- The plate closes the underside of a machine frame, 650 x 700 mm, and joins it to four casters. Datum: the plate's middle.
- Above: four posts with M8 threads at (±305, ±330), and two side rails with M6 nuts at (±305, ±110).
- Below: casters with 73 mm square plates, 5 mm thick, centred at (±288.5, ±313.5), each with four countersunk M6 screws on a 58 mm square. The caster plates cover the post threads and must lie flat.
- An M4 earth screw enters from above at (-150, 265).
- Load: up to 700 N on one caster on an uneven floor. When rolling, the wheel stands 47 mm off the caster's middle, in any direction.
- Indoor floor, occasional cleaning.
- Quantity: 20 a year.

The casters lie right over the post screws, so those screws must finish flush. An M8 countersunk head needs about 5 mm of depth, and the casters' M6 screws need thread. A 9.53 mm plate gives both: M6 x 12 screws, less 5 mm of caster plate, hold on 7 mm of thread, with no loose nuts inside the frame.

Bending is worst while rolling. The wheel can stand 23 + 47 = 70 mm from the post's axis, so 700 N gives 49 Nm. That is along the diagonal, where the plate's corner is only 57 mm wide across the post's screw. Less the 18 mm countersink, the stress is about 84 MPa, well within 6061-T6.

The outline is cut by laser with 5 mm corner radii. Holes are drilled, countersunk and tapped in a jig, which holds the caster and post patterns together. The plate is then powder-coated, with the threads plugged, the countersinks masked and a 12 mm circle round the earth screw masked on top. The earth lug needs bare metal, the post screws carry the earth on to the frame, and paint under their heads would lift them proud.

The part in CadQuery (millimetres):

```python
"""Bottom plate. The origin is the middle of its underside, where the casters sit."""

import cadquery as cq

SIDES = (-1, 1)
CLEAR = {3: 3.4, 4: 4.5, 5: 5.5, 6: 6.6, 8: 9}
CONE_HEAD = 2.24
WIDTH, PROFILE = 650, 40
DEPTH = 700  # set by safety distances elsewhere on the machine
POST_X, POST_Y = (WIDTH - PROFILE) / 2, (DEPTH - PROFILE) / 2
POSTS = [(sx * POST_X, sy * POST_Y) for sx in SIDES for sy in SIDES]
RAIL_BOLTS = [(sx * POST_X, sy * 110) for sx in SIDES for sy in SIDES]
BOTTOM_T, PLATE_R = 9.53, 5
CASTER_PLATE, CASTER_HOLES = 73, 58
CASTER_X, CASTER_Y = (WIDTH - CASTER_PLATE) / 2, (DEPTH - CASTER_PLATE) / 2
CASTER_BOLTS = [(sx * CASTER_X + a * CASTER_HOLES / 2, sy * CASTER_Y + b * CASTER_HOLES / 2) for sx in SIDES for sy in SIDES for a in SIDES for b in SIDES]
FRAME_EARTH = (-150, 265)


plate = (
    cq.Workplane("XY")
    .box(WIDTH, DEPTH, BOTTOM_T, centered=(True, True, False))
    .edges("|Z")
    .fillet(PLATE_R)
)
plate = (
    plate.faces("<Z")
    .workplane(origin=(0, 0, 0))
    .pushPoints(POSTS)
    .cskHole(CLEAR[8], CONE_HEAD * 8, 90)
)
plate = (
    plate.faces("<Z")
    .workplane(origin=(0, 0, 0))
    .pushPoints(RAIL_BOLTS)
    .cskHole(CLEAR[6], CONE_HEAD * 6, 90)
)
plate = plate.faces(">Z").workplane(origin=(0, 0, 0)).pushPoints(CASTER_BOLTS).hole(6)
plate = plate.faces(">Z").workplane(origin=(0, 0, 0)).pushPoints([FRAME_EARTH]).hole(4)  # earth screw

result = plate
```
